This is the pressure shell of a 50 mm globe valve for ships' water lines, 1,500 a year. It bolts between two JIS 10K 50A pipe flanges (155 mm across, four 19 mm holes on a 120 mm circle, astride the centre lines), 220 mm face to face. Heights are from the pipe's axis. A seat ring enters from above: 74 mm shoulder resting at +4 mm, M68 x 2 thread from there down to −10 mm. Water must rise through it, and a disc's pin hangs below it to −36 mm. A bonnet closes the top at +94 mm, with a 79.9 mm spigot 6 mm deep, an 86 x 105 mm gasket and four M14 studs on a 120 mm circle at 45° to the pipe, each pulling 16 kN. The shell test is 2.1 MPa, and the stem pushes the seat down with up to 11 kN.

The three mouths, the inner partition and the volume point to grey cast iron, sand cast round one core. The walls are 9 to 10 mm, so hoop stress in the bulb is 2.1 × 52 / 9 = 12 MPa.

The partition is level for 40 mm each side of the seat's axis, 16 mm thick there, then slopes at 45°: up towards the inlet and down towards the outlet. That leads the water under the seat and away over it. The neck is cored at 76 mm, and a 75 mm cut down to the partition clears the way for the 74 mm shoulder.

The pipe flanges are 20 mm thick, as the standard asks of iron. Their backs are faced outside an 86 mm hub to seat the nuts. The neck flange, 19.5 mm thick, gives the M14 studs more than one diameter of thread.

Large faces fall away from the parting at 1 in 50, and the flange faces carry 2 mm or more of stock. A raised arrow shows the flow. The boss underneath stays blind.

The part in FreeCAD (millimetres):

```python
"""Body."""

import math
import FreeCAD as App
import Part
from FreeCAD import Vector

LENGTH, BORE, WALL = 220, 50, 10
FLANGE_D, FLANGE_T = 155, 20  # grey iron pipe flanges to JIS B2239 10K 50A, flat faced
BOLT_CIRCLE, BOLT_HOLE = 120, 19  # JIS B2239 and B2220 10K 50A: four M16 bolts, astride the centre lines
FLANGE_HUB_D, FLANGE_HUB_H = 86, 3  # stays when the flange's back is faced for the nuts
PIPE_D, BULB_D, BULB_R = 68, 124, 116  # BULB_R: the arc of its outline
NECK_D, NECK_TOP, NECK_FLANGE_T = 96, 94, 19.5
PAD_D, PAD_H = 26, 3  # drain boss, left blind
ARROW_Z, ARROW_L, ARROW_W, ARROW_HEAD, ARROW_H = -19, 42, 3, 9, 1.2  # shows the way of the flow
DECK_TOP, DECK_BOTTOM, DECK_HALF = 6, -10, 40  # level middle of the partition
SEAT_Z, SEAT_RECESS_D = 4, 75  # face for the seat's shoulder
BLEND, CORE_ROUND, EDGE = 5, 3, 2  # cast fillets and edges
SLOPE = 1 / 50
STOCK = 2
BREAK = 1
JOINT_D = 150
STUD_CIRCLE = 120
STUD_D = 14
SPIGOT_D, SPIGOT_H = 80, 6  # centres the bonnet in the neck
FOOT_BLEND = 4
SEAT_D = 68
NECK_BORE = NECK_D - 2 * WALL
NECK_BORES = [(SPIGOT_D / 2 + BREAK, NECK_TOP), (SPIGOT_D / 2, NECK_TOP - BREAK), (SPIGOT_D / 2, NECK_TOP - SPIGOT_H),
              (SEAT_RECESS_D / 2, NECK_TOP - SPIGOT_H)]
SEAT_BORES = [(SEAT_RECESS_D / 2, SEAT_Z), (SEAT_D / 2, SEAT_Z), (SEAT_D / 2, DECK_BOTTOM - EDGE)]  # M68 x 2

X, Y, Z = Vector(1, 0, 0), Vector(0, 1, 0), Vector(0, 0, 1)
QUARTERS = [math.radians(angle) for angle in (45, 135, 225, 315)]


def polygon_face(points):
    """A flat face inside a closed outline."""
    return Part.Face(Part.makePolygon([*points, points[0]]))


def edges_along(shape, curve):
    """The edges of a shape that follow one type of curve."""
    return [e for e in shape.Edges if not e.Degenerated and isinstance(e.Curve, curve)]


def barrel(bulb_r, arc_r, pipe_r, blend):
    """A bulb between two pipes, along x."""
    centre_y = bulb_r - arc_r
    rise = pipe_r + blend - centre_y
    x = math.sqrt((arc_r + blend) ** 2 - rise**2)  # where the blend meets the pipe
    share = arc_r / (arc_r + blend)
    turn = math.atan2(x, rise) / 2
    right = [
        Vector(x * share, centre_y + rise * share, 0),
        Vector(x - blend * math.sin(turn), pipe_r + blend - blend * math.cos(turn), 0),
        Vector(x, pipe_r, 0),
        Vector(LENGTH / 2, pipe_r, 0),
        Vector(LENGTH / 2, 0, 0),
    ]
    left = [Vector(-p.x, p.y, 0) for p in right]
    half = Part.Wire([
        Part.Arc(left[0], Vector(0, bulb_r, 0), right[0]).toShape(),
        Part.Arc(right[0], right[1], right[2]).toShape(),
        Part.LineSegment(right[2], right[3]).toShape(),
        Part.LineSegment(right[3], right[4]).toShape(),
        Part.LineSegment(right[4], left[4]).toShape(),
        Part.LineSegment(left[4], left[3]).toShape(),
        Part.LineSegment(left[3], left[2]).toShape(),
        Part.Arc(left[2], left[1], left[0]).toShape(),
    ])
    return Part.Face(half).revolve(Vector(), X, 360)


def cast_disc(d, low, high):
    """A round cast flange about z, between two heights at the parting y = 0; its faces are drafted from there."""
    fall = d * SLOPE
    section = [(-d, low + fall), (0, low), (d, low + fall), (d, high - fall), (0, high), (-d, high - fall)]
    drafted = polygon_face([Vector(-d, y, z) for y, z in section]).extrude(X * (2 * d))
    return Part.makeCylinder(d / 2, LENGTH).rotated(Vector(), Z, 90).common(drafted)


def body_casting():
    """The outside of the body, with its machining stock."""
    neck = Part.makeCylinder(NECK_D / 2, NECK_TOP).rotated(Vector(), Z, 90)
    body = barrel(BULB_D / 2, BULB_R, PIPE_D / 2, BLEND).fuse(neck)
    body = body.makeFillet(1.5 * BLEND, edges_along(body, Part.BSplineCurve))

    pad = Part.makeCone(PAD_D / 2, PAD_D / 2 + 3 * PAD_H, 3 * PAD_H, Vector(0, 0, -BULB_D / 2 - PAD_H))
    body = body.fuse(pad)
    body = body.makeFillet(BLEND, [min(body.Edges, key=lambda e: e.CenterOfMass.z)])
    body = body.makeFillet(BLEND, [e for e in edges_along(body, Part.BSplineCurve) if e.CenterOfMass.z < -BORE])

    low, reach = NECK_TOP - NECK_FLANGE_T, NECK_D / 2 + 1
    body = body.fuse(cast_disc(JOINT_D, low, NECK_TOP + 2 * STOCK))
    foot = App.BoundBox(-reach, -reach, low - 1, reach, reach, low + 2)
    body = body.makeFillet(FOOT_BLEND, [e for e in body.Edges if foot.isInside(e.BoundBox)])
    rim = [e for e in edges_along(body, Part.Ellipse) if 0 < e.CenterOfMass.z < NECK_TOP and e.Length > JOINT_D / 2]
    body = body.makeFillet(EDGE, rim)

    low, reach = LENGTH / 2 - FLANGE_T - FLANGE_HUB_H, PIPE_D / 2 + 1
    flange = cast_disc(FLANGE_D + 2 * STOCK, low, LENGTH / 2 + 2 * STOCK)
    for angle in (90, -90):
        body = body.fuse(flange.rotated(Vector(), Y, angle))
    right = App.BoundBox(low - 1, -reach, -reach, low + 2, reach, reach)
    left = App.BoundBox(-low - 2, -reach, -reach, -low + 1, reach, reach)
    body = body.makeFillet(BLEND, [e for e in body.Edges if right.isInside(e.BoundBox) or left.isInside(e.BoundBox)])

    tail, neck, tip = -ARROW_L / 2, ARROW_L / 2 - ARROW_HEAD, ARROW_L / 2
    half = [(tail, ARROW_W / 2), (neck, ARROW_W / 2), (neck, ARROW_HEAD / 2)]
    arrow = [Vector(x, 0, ARROW_Z + z) for x, z in (*half, (tip, 0), *[(x, -z) for x, z in half[::-1]])]
    raised = polygon_face(arrow).extrude(Y * -BULB_D)
    return body.fuse(raised.common(barrel(BULB_D / 2 + ARROW_H, BULB_R + ARROW_H, PIPE_D / 2, BLEND)))


def waterway():
    """The room in the body: the inlet under the partition and the outlet over it."""
    run = BULB_D / 2
    neck = Part.makeCylinder(NECK_BORE / 2, NECK_TOP)
    room = barrel(BULB_D / 2 - WALL, BULB_R - WALL, BORE / 2, 3 * BLEND).fuse(neck)
    room = room.makeFillet(1.5 * BLEND, edges_along(room, Part.BSplineCurve))

    top, bottom = ([(-DECK_HALF - run, z + run), (-DECK_HALF, z), (DECK_HALF, z), (DECK_HALF + run, z - run)]
                   for z in (DECK_TOP, DECK_BOTTOM))
    deck = polygon_face([Vector(x, -run, z) for x, z in top + bottom[::-1]]).extrude(Y * (2 * run))
    bends = [e for e in deck.Edges if abs(e.CenterOfMass.y) < 1 and abs(e.CenterOfMass.x) < DECK_HALF + 1]
    room = room.cut(deck.makeFillet(2 * BLEND, bends))
    # the partition's edges all lie below the blend of the neck
    return room.makeFillet(CORE_ROUND, [e for e in edges_along(room, Part.BSplineCurve) if e.CenterOfMass.z < run / 2])


end, rim, back = LENGTH / 2, FLANGE_D / 2, LENGTH / 2 - FLANGE_T
turned_off = [(0, end), (rim - BREAK, end), (rim, end - BREAK), (rim, back), (FLANGE_HUB_D / 2, back), (FLANGE_HUB_D / 2, back - BLEND),
              (rim + BLEND, back - BLEND), (rim + BLEND, end + BLEND), (0, end + BLEND)]
body = body_casting()
for side in (1, -1):
    turning = polygon_face([Vector(side * x, r, 0) for r, x in turned_off]).revolve(Vector(), X, 360)
    bolts = [
        Part.makeCylinder(
            BOLT_HOLE / 2,
            FLANGE_T,
            Vector(side * back, BOLT_CIRCLE / 2 * math.cos(a), BOLT_CIRCLE / 2 * math.sin(a)),
            X * side,
        )
        for a in QUARTERS
    ]
    body = body.cut(turning).cut(bolts)
body = body.cut(Part.makeCylinder(JOINT_D, 3 * STOCK, Vector(0, 0, NECK_TOP)))
body = body.cut(waterway())
bores = polygon_face(
    [Vector(r, 0, z) for r, z in [(0, NECK_TOP), *NECK_BORES, *SEAT_BORES, (0, SEAT_BORES[-1][1])]]
).revolve(Vector(), Z, 360)
body = body.cut(bores)
studs = [
    Part.makeCylinder(
        STUD_D / 2,
        NECK_FLANGE_T + EDGE,
        Vector(STUD_CIRCLE / 2 * math.cos(a), STUD_CIRCLE / 2 * math.sin(a), NECK_TOP),
        -Z,
    )  # M14
    for a in QUARTERS
]
body = body.cut(studs)
body.fix(1e-7, 1e-7, 1e-7)

result = body
Part.show(result)
```
